On a telescopic joystick pole, a hand-turned nut locks the height. The part wanted here sits on the outer tube and lets the nut grip the inner one.

Datum: the outer tube's top end, on the pole's axis.

- Outer tube: 25 mm across, with two opposite 2.1 mm holes 8.5 mm below the datum, at 90° to the key.
- Inner tube: 22 mm across; it must slide freely when unlocked.
- Key: 3 mm wide and 25 mm long, its middle 15.5 mm below the datum. Its back stands 12.9 mm from the axis and must be kept in.
- Nut: M30 × 1.5, its thread running from 4 mm below to 7 mm above the datum. Its internal taper narrows from 25.2 to 24 mm across, between 14 and 18.5 mm up.
- Hold 400 N along the pole with 3 N m on the nut; release within half a turn.
- It must come off again for service.
- Five a year.

Gripping a smooth tube without marking it calls for a collet. I turn the sleeve from 7075-T6, which lets thin fingers spring, and hard anodise it against wear.

Eight fingers, 14.5 mm long and about 1.5 mm thick, are left between 4 mm slots. Their free bore is 22.08 mm, so a slack nut lets the tube go. The taper closes 0.6 mm in radius over 4.5 mm, so taking up the 0.04 mm gap needs 0.3 mm of nut travel, a fifth of a turn. The 400 N hold is an estimate to be tested.

Below the fingers a solid 22.15 mm bore guides the tube, so side loads do not rest on the fingers alone. A 29 mm deep socket goes dry over the outer tube and covers the key. A groove 3.05 mm wide gives the key's back 0.15 mm of room. Two M3 threads take dog-point screws that pin the sleeve, without glue near the key.

CAD program (FreeCAD, mm):

```python
"""Lower sleeve. A collet whose free bore is wider than the inner tube. A quarter turn of the nut's greased cone closes its fingers, and 3 N m then hold the height against 400 N.
The socket goes dry over the outer tube and holds the key in its window."""

import FreeCAD as App
import Part
from FreeCAD import Vector

LEAD_IN = 0.5
LOWER_TUBE = (25, 1.2, 320)
MIDDLE_TUBE = (22, 1.8, 420)
POLE_KEY_W = 3
POLE_KEYWAY_W = 3.05
POLE_KEYWAY_DEEP = 1.1
POLE_KEY_FLOAT = 0.15
LOWER_LOCK = (LOWER_TUBE[0], MIDDLE_TUBE[0], 30)
SLIDE_PLAY = 0.15
SLEEVE_SOCKET, SLEEVE_BAND = 29, 1.5
SLEEVE_PLAY = 0.1
SLEEVE_COLLAR = 12
SLEEVE_GUIDE = 4
FINGERS = 8
FINGER_L = 14.5
FINGER_T = 1.6
FINGER_GAP = 4
SLEEVE_SCREW = 3
SLEEVE_SCREW_DROP = 8.5
SLEEVE_SCREW_TURN = 90
DOG_HOLES = [(SLEEVE_SCREW_DROP, SLEEVE_SCREW_TURN)]
CONE_L, CONE_TIP, FINGER_PLAY = 4.5, 1, 0.08
COLLET_TOP = SLEEVE_GUIDE + FINGER_L


def across_pole(end, holes):
    """Places on the pole's axis whose z points outward, each so far below that end and turned so far from the keys."""
    return [App.Placement(Vector(0, 0, end - drop), App.Rotation(Vector(0, 0, 1), turn) * App.Rotation(Vector(0, 1, 0), 90))
            for drop, turn in holes]


def key_room(inner):
    """From the axis to the back of the key that runs in a tube so wide, with its float."""
    return inner / 2 - POLE_KEYWAY_DEEP + POLE_KEY_W + POLE_KEY_FLOAT


def sleeve_profiles(outer, inner, thread):
    """Outside and bore, from the top down; z = 0 is the end of the outer tube."""
    r, socket, guide, grip = thread / 2, (outer + SLEEVE_PLAY) / 2, (inner + SLIDE_PLAY) / 2, (inner + FINGER_PLAY) / 2
    finger, cone, band = inner / 2 + FINGER_T, COLLET_TOP - CONE_L, outer / 2 + SLEEVE_BAND
    return ([(inner / 2 + CONE_TIP, COLLET_TOP), (finger, cone), (finger, SLEEVE_GUIDE), (r - 1, SLEEVE_GUIDE), (r, SLEEVE_GUIDE - 1), (r, r - band - SLEEVE_COLLAR), (band, -SLEEVE_COLLAR), (band, -SLEEVE_SOCKET)],
            [(grip, COLLET_TOP), (grip, cone), (guide, cone - 1), (guide, 0), (socket, 0), (socket, LEAD_IN - SLEEVE_SOCKET), (socket + LEAD_IN, -SLEEVE_SOCKET)])


def make_turned(outside, bore):
    points = [Vector(x, 0, z) for x, z in outside + bore[::-1]]
    profile = Part.Face(Part.makePolygon(points + points[:1]))
    return profile.revolve(Vector(0, 0, 0), Vector(0, 0, 1), 360)


lock = LOWER_LOCK

sleeve = make_turned(*sleeve_profiles(*lock))

slot = Part.makeBox(4 * FINGER_T, FINGER_GAP, FINGER_L, Vector(lock[1] / 2 - 2 * FINGER_T, -FINGER_GAP / 2, SLEEVE_GUIDE))
for i in range(FINGERS):
    sleeve = sleeve.cut(slot.rotated(Vector(0, 0, 0), Vector(0, 0, 1), i * 360 / FINGERS))
sleeve = sleeve.removeSplitter()

for place in across_pole(0, DOG_HOLES):
    hole = Part.makeCylinder(SLEEVE_SCREW / 2, 2 * lock[2], Vector(0, 0, -lock[2]))  # M3
    sleeve = sleeve.cut(hole.transformed(place.toMatrix()))

# its key stands proud of the thin tube
keyway = Part.makeBox(key_room(lock[1]), POLE_KEYWAY_W, COLLET_TOP + SLEEVE_SOCKET, Vector(0, -POLE_KEYWAY_W / 2, -SLEEVE_SOCKET))
sleeve = sleeve.cut(keyway)

result = sleeve.removeSplitter()
Part.show(result)
```
